This adapter joins a robot hand to its arm and carries all of it, indoors, with up to about 12 N m of bending. On the arm's side is the face of ISO 9409-1-50-4-M6, 63 mm across: a 31.5 mm recess, a 6 mm dowel on the 50 mm circle at 0°, and four M6 threads on that circle at 45°, 135°, 225° and 315°; on the hand's side is a base with an 8 mm centre bore, a 2 mm dowel hole 28.5 mm from the axis at 180°, four M4 threads on a 78 mm circle at the M6 angles, and openings over the M6 heads. The hand must come off while the adapter stays on the arm, all of it has to lie within the forearm's 92 mm, and we need 50 a year.

Two bolt circles, reached from opposite sides, decide the shape. I mill it from 6061 and anodise it: a 5 mm plate with a 63 mm disc and four ears, 10 mm wide, that reach out to the M4 circle. The M4 heads then start 35.5 mm from the axis, 4 mm outside the arm's own flange, so the hand can be unscrewed with the adapter in place.

At worst the 12 N m act along one diagonal, and a single screw pulls with 12 / 0.078 = 154 N. On a lever of 7.5 mm that bends an ear with about 28 MPa, so 5 mm is ample.

The spigot is 31.47 mm across and 5 mm long, with a 0.5 mm chamfer. A 24 mm pocket, 7 mm deep, hollows it and leaves a 3 mm floor. A 7.97 mm pilot, 3 mm high, centres the hand, and the two dowel holes fix its angle.

CAD program (CadQuery, mm):

```python
"""Arm flange. The tool's side of ISO 9409-1-50-4-M6: spigot, dowel hole and four clear holes. It is bolted to the arm first,
and the hand is then set on its pilot and held by four screws that stand outside the arm's own flange.
The origin is the hand's wrist pivot, on the flange's axis and 280 above the spigot's end; z points to the hand, and angles count from +y toward +x."""

import math
import cadquery as cq

WRIST_HEIGHT = 280
CLEARANCE = {1.6: 1.8, 2: 2.2, 2.5: 2.7, 3: 3.4, 4: 4.5, 6: 6.6}
LEAD_IN = 0.3
DOWEL_D = 2
SEAT_PLAY = 0.02
DOWEL_HOLE = DOWEL_D + SEAT_PLAY
TOOL_PCD, TOOL_PILOT, TOOL_DOWEL, TOOL_SPIGOT, TOOL_D = 50, 31.5, 6, 5, 63  # ISO 9409-1-50-4-M6, the tool's side
FLANGE_T, FLANGE_SCREW_R, FLANGE_PILOT, FLANGE_DOWEL = 5, 39, (8, 3), (0, -28.5)
BASE_Z = TOOL_SPIGOT + FLANGE_T - WRIST_HEIGHT


def seat(body, at, d, lead=LEAD_IN):
    """A reamed H7 bore right through, with a lead-in at both mouths. It must be the body's smallest radius so far."""
    return (
        body.faces(">Z").workplane(origin=(0, 0, 0))
        .pushPoints([at]).hole(d)
        .edges(cq.selectors.RadiusNthSelector(0)).chamfer(lead)
    )


FLANGE_Z, FLANGE_POCKET, SPIGOT_PLAY, SPIGOT_LEAD = BASE_Z - FLANGE_T, (24, 7), 0.03, 0.5

spigot, pilot, pilot_h = (TOOL_PILOT - SPIGOT_PLAY) / 2, (FLANGE_PILOT[0] - SPIGOT_PLAY) / 2, FLANGE_PILOT[1]

# A disc with four ears, drawn along x and y and then turned to the screws' angles
base = cq.Workplane("XY", origin=(0, 0, FLANGE_Z))
flange = (
    base.circle(TOOL_D / 2).extrude(FLANGE_T)
    .union(base.slot2D(2 * FLANGE_SCREW_R + 10, 10).extrude(FLANGE_T))
    .union(base.slot2D(2 * FLANGE_SCREW_R + 10, 10, 90).extrude(FLANGE_T))
    .edges("|Z")
    .filter(lambda e: math.hypot(e.Center().x, e.Center().y) < TOOL_D / 2 + 0.1)
    .fillet(6.2)
    .rotate((0, 0, 0), (0, 0, 1), 45)
)

flange = seat(flange, (0, TOOL_PCD / 2), TOOL_DOWEL)
flange = seat(flange, FLANGE_DOWEL, DOWEL_HOLE, 0.2)
for r, d in ((TOOL_PCD / 2, 6), (FLANGE_SCREW_R, 4)):
    flange = (
        flange.faces(">Z").workplane(origin=(0, 0, 0))
        .polarArray(r, 45, 360, 4).hole(CLEARANCE[d])
    )

end = cq.Workplane("XY", origin=(0, 0, -WRIST_HEIGHT))
result = (
    flange
    .union(end.circle(spigot).extrude(TOOL_SPIGOT).faces("<Z").edges().chamfer(SPIGOT_LEAD))
    .union(cq.Workplane("XY", origin=(0, 0, BASE_Z)).circle(pilot).extrude(pilot_h))
    .cut(end.circle(FLANGE_POCKET[0] / 2).extrude(FLANGE_POCKET[1]))
)
```
